Forty of these a year carry the pivot between the two links of a rover's leg. On the pivot's axis, the upper link is a pair of 1.5 mm plates, 19 mm apart inside, each with an 11 mm reamed hole. The lower link's cheeks stand outside them, 25 mm apart, clamped on the ends of a 7.92 mm steel pin. The lower link swings 27 degrees up and 35 down, by hand-slow movement, and puts 22 N on the pivot. A shove adds 37 N sideways at the floor, 77 mm below and 62 mm ahead. It runs among sand and dust and gets no oil.

Dry, slow swinging against steel suits acetal, and one turned spool can do three jobs: bearing, spacer and thrust face.

The 8 mm bore runs the full 24.7 mm, because the shove is what loads it. Its moments about the two cross axes, 2.8 and 2.3 N m, add up to 3.7 N m, and over that length the edge pressure is 6 x 3,660 / (8 x 24.7²) = 4.5 MPa. A bush in only one plate would have hardly any length to resist it.

The middle is 15 mm across and 19 mm long, so its shoulders hold the plates apart. The ends, 10.96 mm across, pass through the plates and stand 1.35 mm proud. The cheeks therefore rub on acetal and not on the plates, with 0.3 mm of end play in all. Small chamfers lead the ends into their holes.

The model, in build123d:

```python
"""Bogie bearing. An acetal spool between the rocker's plates; its ends take the bogie's side thrust"""

from build123d import *

SHEET = 1.5
RUNNING = 0.04
LEAD_IN = 0.3
ROCKER_W = 22
SPOOL_D = 15
SPOOL_SEAT = 11
SPOOL_L = 24.7
BOGIE_PIN_D = 8

with BuildPart() as spool:
    Cylinder((SPOOL_SEAT - RUNNING) / 2, SPOOL_L)
    chamfer(spool.edges().filter_by(GeomType.CIRCLE), LEAD_IN)
    Cylinder(SPOOL_D / 2, ROCKER_W - 2 * SHEET)
    Hole(BOGIE_PIN_D / 2)

result = spool.part
```
